A motor's holding brake squeezes its lined disc against a fixed plate, to be designed here. All positions are from the shaft's axis.

- Lining: a ring 104 to 125 mm across, pressed on with 1,200 N, holding 55 N m.
- Support: three posts at radius 68.5, at 0°, 120° and 240°. An M5 screw comes through each from the far side and can reach 5.4 mm into the plate. No nut can be fitted.
- A toothed hub, 72 mm across, turns through the middle at 4,000 rpm; keep 1.5 mm clear.
- Room: 165 mm bore. At 180° a cable duct 48 mm wide begins at x = −64.5. Two screw heads 5.5 mm across stand at radius 77, at 150° and 210°.
- Thickness at most 7 mm.
- The running gap is 0.2 mm, so the friction face must be flat.
- Need: 3,000 a year.

With no room for nuts, the plate itself has to hold the three M5 threads, and that sets its thickness: 5.6 mm uses the screws' full 5.4 mm reach. Each thread takes only 400 N of spring force and about 130 N from the plate's half of the torque.

S235 plate is laser cut, drilled and tapped in a jig, then ground on both faces for flatness. The outside is 152 mm, which leaves 5 mm of metal outside each threaded hole. The bore is 76 mm, 2 mm clear of the hub.

One straight cut at x = −63.5 clears both duct and screw heads, the heads by 0.4 mm, and still covers the lining, which ends at 62.5. It narrows the ring to 25.5 mm between two posts. As a beam, that span sags 0.02 mm with its ends held and 0.11 mm with them free. Its curve adds twist, so the true figure should be measured.

The model, in CadQuery:

```python
"""Brake plate."""

import cadquery as cq

BRAKE_D = 152
PLATE_T = 5.6
BRAKE_SCREW_R = 68.5
BYPASS_X = -63.5
PLATE_BORE = 76

plate = (
    cq.Workplane("XY")
    .circle(BRAKE_D / 2)
    .circle(PLATE_BORE / 2)
    .extrude(PLATE_T)
)

# Its flat clears the cable duct and the two screw heads.
flat = (
    cq.Workplane("XY")
    .center(BYPASS_X - BRAKE_D / 2, 0)
    .rect(BRAKE_D, BRAKE_D)
    .extrude(PLATE_T)
)

plate = (
    plate.cut(flat)
    .copyWorkplane(cq.Workplane("XY"))
    .polarArray(BRAKE_SCREW_R, 0, 360, 3)
    .circle(5 / 2)  # M5
    .cutThruAll()
)

result = plate
```
